- Keeps neighbouring rollers of a crossed roller bearing from rubbing on each other.
- The rollers are 3.5 mm in diameter and 3.4 mm long. There are 44 on a 70 mm circle, each with its axis at 90° to the next, and the clear gap between two is 1.48 mm.
- The track is a square channel, 3.5 mm across, formed by the grooves of two steel rings.
- One spacer goes into every gap, through a 5.5 mm hole, and may lie either way round.
- Slow motion in grease, up to 70 °C. The full row must never jam; at least 0.7 mm of free play round the track is wanted at room temperature.
- 264,000 pieces a year.

At 264,000 a year and this size, moulding is the clear choice, and acetal slides well on steel.

The spacer is a flat disc. Its two rollers are crossed, so a hollow shaped for one would have to be turned to match it, while a flat face works at any angle. The diameter of 3.3 mm leaves 0.1 mm to each side of the channel.

Thickness matters most, since any error counts 44 times. At 1.46 mm the row keeps 44 x 0.02 = 0.9 mm of play. Heating by 50 K takes 64 mm x 110e-6 x 50 = 0.35 mm of it. A mould can't be trusted to hold the thickness that closely, so spacers are gauged and matched in groups.

A recess in each face, 1.8 mm across and 0.2 mm deep, holds grease. The mould parts at mid height, so flash and gate stay off the rubbing faces.

The part in OpenSCAD (millimetres):

```openscad
// Roller spacer.

$fn = 96;

spacer_d = 3.3;
spacer_l = 1.46;  // crossed rollers stand 1.48 apart, so 0.9 of play is left round the whole track
recess_d = 1.8;
recess_depth = 0.2;

difference() {
    cylinder(d = spacer_d, h = spacer_l, center = true);
    // grease recesses
    for (z = [-spacer_l / 2, spacer_l / 2])
        translate([0, 0, z])
            cylinder(d = recess_d, h = 2 * recess_depth, center = true);
}
```
